This piece joins the left post of a bench-top humanoid to its left shoulder and to the other half of the chest. Datum: the point between the shoulders, x to the robot's right, y forward, z up.
- Post: vertical tube, 53.98 mm across, axis at x -93, top at z -72. A separate cap grips its outer side with ten M3 screws at y ±34.5, z -165 to -69 in steps of 24.
- Shoulder housing: a square neck 44 wide with a 52 flange, lowered in from above; two M4 bolts at x -43, y ±23.6. Outside the chest the housing's body reaches down to z -52.
- Shoulder servo: 34 wide, stands out of the housing's end to x -49.5 and reaches down to z -45. It is lowered in with the housing.
- Other half: meets at x 0. A board carrier 3 thick and 82 wide stands in that plane, down to z -48.
- Neck bracket: two M4 screws in the back face (y -45) at x -41, z -18 and -34.
- Chest cap: 2.9 mm screws at x -46, y ±33.
- Leads run from the post to the boards and out at the back.
- Load: a 2.2 kg arm, and 8.3 N m in pitch or 13.2 N m sideways when a drive stalls.
- Indoors; 20 a year.

Twenty a year rules out a mould, and the load is modest, so I print it in PLA. It stands on its middle face, which gives a flat joint to the other half.

The socket wraps the inner half of the tube from z -173 to -72, a grip of 101 mm. It stops 0.5 mm short of the tube's axis, so the ten screws squeeze the tube before the faces can meet. Their nuts sit in hexagonal traps. Above the bottom the socket widens into a gusset that runs to the middle plane and carries the arm's moment into the post.

The shoulder neck drops into a stepped pocket with 0.2 mm of play, and its flange stops it from pulling out. The M4 screws get heat-set inserts, because they are undone for service. Their four holes are 5.6 mm across, which the usual M4 insert 8 mm long needs: 5 mm would be 0.6 mm too tight.

A duct 44 mm wide leads from the tube into the board room. A 2 mm lip covers the tube's sawn edge, which would otherwise cut the leads. A slot in the back lets the arm's leads out, with a bar beside it to tie them to.

The model, in CadQuery:

```python
"""Left chest half."""

import math
import cadquery as cq

BOTH = (-1, 1)
SHOULDER_X = 195
PLAY = 0.2  # a side, round the shoulder housing's neck; the servo gets more
GAP = 0.5  # from the tube's axis to the clamping face
LEAD_IN = 0.4
SCREW_CLEAR, SCREW_PILOT = 3.3, 2.3
M3_HOLE = 3.4
M3_NUT_TRAP = 5.7
M4_INSERT_HOLE = 5.6  # for a heat-set insert 8 mm long
BIG_NOSE, BIG_TAIL, BIG_W, BIG_FRONT, BIG_BACK = 17, 45, 34, -4.5, -51.5
POST_X = 93
POST_D = 53.975
POST_TOP = -72
GUSSET_ROWS = [(-173, 31, 41, 2.2), (-168, 34, 44, 2.2), (-140, 39, 44, 2.5), (-116, 49, 44, 2.9), (-92, 63, 44, 3.4), (-66, 83, 44, 4.5),
               (-52.5, 97, 44, 5.5)]
SOCKET_SCREWS = [(s * 34.5, -165 + 24 * k) for s in BOTH for k in range(5)]
SOCKET_GRIP = 6
CHEST_X, CHEST_Y, CHEST_LOW = 54, 45, -60
CHEST_ROOM = (35, 39, -46)  # half width, half depth and floor of the board room
CHEST_DUCT = [(-104, -57), (-104, POST_TOP), (-62, POST_TOP), (-62, -104), (-16, -52), (-16, -40), (-44, -40), (-52, -57)]
LEAD_EXIT = (-86, -61)  # in the back of each socket
CHEST_SCREWS = [(-46, t * 33) for t in BOTH]
CARRIER_T = 3
BRACKET_SCREWS = [(-41, z) for z in (-18, -34)]
HOUSING_NECK, HOUSING_FLANGE = 22, 26  # half widths, inside the chest
HOUSING_BOLTS = [(-43, s * 23.6) for s in BOTH]  # hold the arm on the chest, with the cap on or off
PITCH_HORN_Z = -94


def block(x0, x1, y0, y1, z0, z1):
    return cq.Workplane().box(x1 - x0, y1 - y0, z1 - z0, centered=False).translate((x0, y0, z0))


def between(rows, x):
    """The row at x, on curves that pass through the given rows and never overshoot them."""
    rates = [[(v - u) / (b[0] - a[0]) for u, v in zip(a, b)] for a, b in zip(rows, rows[1:])]
    slopes = [rates[0], *([2 * p * q / (p + q) if p * q > 0 else 0 for p, q in zip(a, b)] for a, b in zip(rates, rates[1:])), rates[-1]]
    k = max([0] + [i for i in range(len(rows) - 1) if rows[i][0] <= x])
    h = rows[k + 1][0] - rows[k][0]
    t = (x - rows[k][0]) / h
    return [(1 + 2 * t) * (1 - t) ** 2 * a + t * (1 - t) ** 2 * h * p + t * t * (3 - 2 * t) * b + t * t * (t - 1) * h * q
            for a, b, p, q in zip(rows[k], rows[k + 1], slopes[k], slopes[k + 1])]


def section(z, u0, u1, v0, v1, fullness):
    points, count = [], 24
    for k in range(count):
        angle = math.radians(225 + 360 * k / count)
        c, s = math.cos(angle), math.sin(angle)
        reach = (abs(c) ** fullness + abs(s) ** fullness) ** (-1 / fullness)
        points.append(cq.Vector((u0 + u1 + (u1 - u0) * reach * c) / 2, (v0 + v1 + (v1 - v0) * reach * s) / 2, z))
    return cq.Wire.assembleEdges([cq.Edge.makeSpline(points, periodic=True, parameters=list(range(count + 1)))])


def skin(rows):
    """A smooth solid lofted through rows."""
    fine = [between(rows, rows[0][0] + (rows[-1][0] - rows[0][0]) * k / 1000) for k in range(1001)]
    run = [0]
    for a, b in zip(fine, fine[1:]):
        run.append(run[-1] + math.hypot(b[0] - a[0], sum(abs(v - u) for u, v in zip(a[1:5], b[1:5])) / 4))
    count = min(max(round(run[-1] / 7), 8), 18)  # sections at even steps along the surface
    places = [min(sum(s < run[-1] * k / count for s in run), 1000) for k in range(count + 1)]
    return cq.Solid.makeLoft([section(*fine[i]) for i in places])


# Chest box and the socket's gusset
part = (
    block(-CHEST_X, 10, -CHEST_Y, CHEST_Y, CHEST_LOW, 0)
    .edges("(|Z and <X) or (<Z and (not >X))")
    .fillet(7)
)
gusset = skin([(z, -POST_X - x, -POST_X + x, -y, y, n) for z, x, y, n in GUSSET_ROWS])
part = part.union(cq.Workplane(obj=gusset))
part = part.cut(block(-200, -POST_X + GAP, -60, 60, -200, 1)).cut(block(0, 20, -60, 60, -200, 1))

# Socket for the post, with a lead-in
low, r = GUSSET_ROWS[0][0], POST_D / 2
post = (
    cq.Workplane("XZ", origin=(-POST_X, 0, 0))
    .polyline([(0, low - 0.1), (-r - LEAD_IN, low - 0.1), (-r, low - 0.1 + LEAD_IN), (-r, POST_TOP), (0, POST_TOP)])
    .close()
    .revolve(360, (0, 0), (0, 1))
)
lip = (  # keeps the leads off the post's sawn edge
    cq.Workplane("XY", origin=(-POST_X, 0, POST_TOP))
    .circle((POST_D + 6) / 2)
    .circle((POST_D - 8) / 2)
    .extrude(2)
)
duct = cq.Workplane("XZ", origin=(0, -22, 0)).polyline(CHEST_DUCT).close().extrude(-44).cut(lip)
part = part.cut(post).cut(duct)

# Clamping screws and their nut traps
socket_holes = (
    cq.Workplane("YZ", origin=(-POST_X - 12, 0, 0))
    .pushPoints(SOCKET_SCREWS)
    .circle(M3_HOLE / 2)
    .extrude(24)
)
nut_traps = (
    cq.Workplane("ZY", origin=(-POST_X + SOCKET_GRIP, 0, 0))
    .pushPoints([(z, y) for y, z in SOCKET_SCREWS])
    .polygon(6, 2 * M3_NUT_TRAP / math.sqrt(3))
    .extrude(-(POST_X - SOCKET_GRIP))
)
part = part.cut(socket_holes).cut(nut_traps)

# The square, flanged neck by which the chest grips a shoulder housing, and the ears for its two bolts
x, y, floor = CHEST_ROOM
inner = -x - 2
for w, a in ((HOUSING_NECK, -CHEST_X - 2), (HOUSING_FLANGE, inner - 5)):
    part = part.cut(block(a - PLAY, inner + PLAY, -w - PLAY, w + PLAY, -w, w).edges("|X").fillet(6))
bolt_x, bolt_y = HOUSING_BOLTS[1]
ear = bolt_y + 5 + PLAY
part = part.cut(block(bolt_x - 5 - PLAY, inner + PLAY, -ear, ear, -HOUSING_FLANGE, 10))

# Board room
part = part.cut(block(-x, x, -y, y, floor, 0))
part = part.cut(block(-CHEST_X, CHEST_X, -17, 17, -17, 17).edges("|X").fillet(4))
# for the bend behind the supply plugs
part = part.cut(block(-x - 10, x + 10, -18.5, 18.5, floor - 2, -33).edges("|Y").fillet(5))
part = part.cut(block(-CARRIER_T / 2, CARRIER_T / 2, -y - 2.2, y + 2.2, floor - 2, 0))

# Thread-forming screws in the top: clearance, then the pilot
clear, pilot = SCREW_CLEAR / 2, SCREW_PILOT / 2
screw_hole = (
    cq.Workplane("XZ")
    .polyline([(0, 1), (clear, 1), (clear, -0.1), (pilot, -0.6), (pilot, -12), (0, -12)])
    .close()
    .revolve(360, (0, 0), (0, 1))
)
for p in CHEST_SCREWS:
    part = part.cut(screw_hole.translate((*p, 0)))

# Exit for the leads
lead_exit = (
    cq.Workplane("XZ", origin=((LEAD_EXIT[0] - POST_X - 2) / 2, 0, LEAD_EXIT[1]))
    .slot2D(LEAD_EXIT[0] + POST_X + 2 + 7, 7)
    .extrude(50)
)
part = part.cut(lead_exit)

# Room for the large pitch servo
horn_x = -SHOULDER_X - PITCH_HORN_Z
end, side = 3 * PLAY, BIG_W / 2 + 2 * PLAY
servo_room = (
    block(horn_x - BIG_FRONT - end, horn_x - BIG_BACK + end, -side, side, -BIG_TAIL - end, BIG_NOSE + end)
    .edges("|X")
    .fillet(4.5)
)
part = part.cut(servo_room)

# Heat-set inserts
bracket_inserts = (
    cq.Workplane("XZ", origin=(0, -CHEST_Y - 1, 0))
    .pushPoints(BRACKET_SCREWS)
    .circle(M4_INSERT_HOLE / 2)
    .extrude(-11)
)
housing_inserts = (
    cq.Workplane("XY", origin=(0, 0, -HOUSING_FLANGE - 10))
    .pushPoints(HOUSING_BOLTS)
    .circle(M4_INSERT_HOLE / 2)
    .extrude(11)
)
part = part.cut(bracket_inserts).cut(housing_inserts)

# A bar that stands out from the wall, under the leads that are tied to it
tie_x, tie_y, tie_z = LEAD_EXIT[0] - 1.5, -18, LEAD_EXIT[1] - 0.7
part = part.union(block(tie_x - 1.5, tie_x + 1.5, tie_y - 10, tie_y + 2.5, tie_z - 4, tie_z - 1.6))

result = part
```
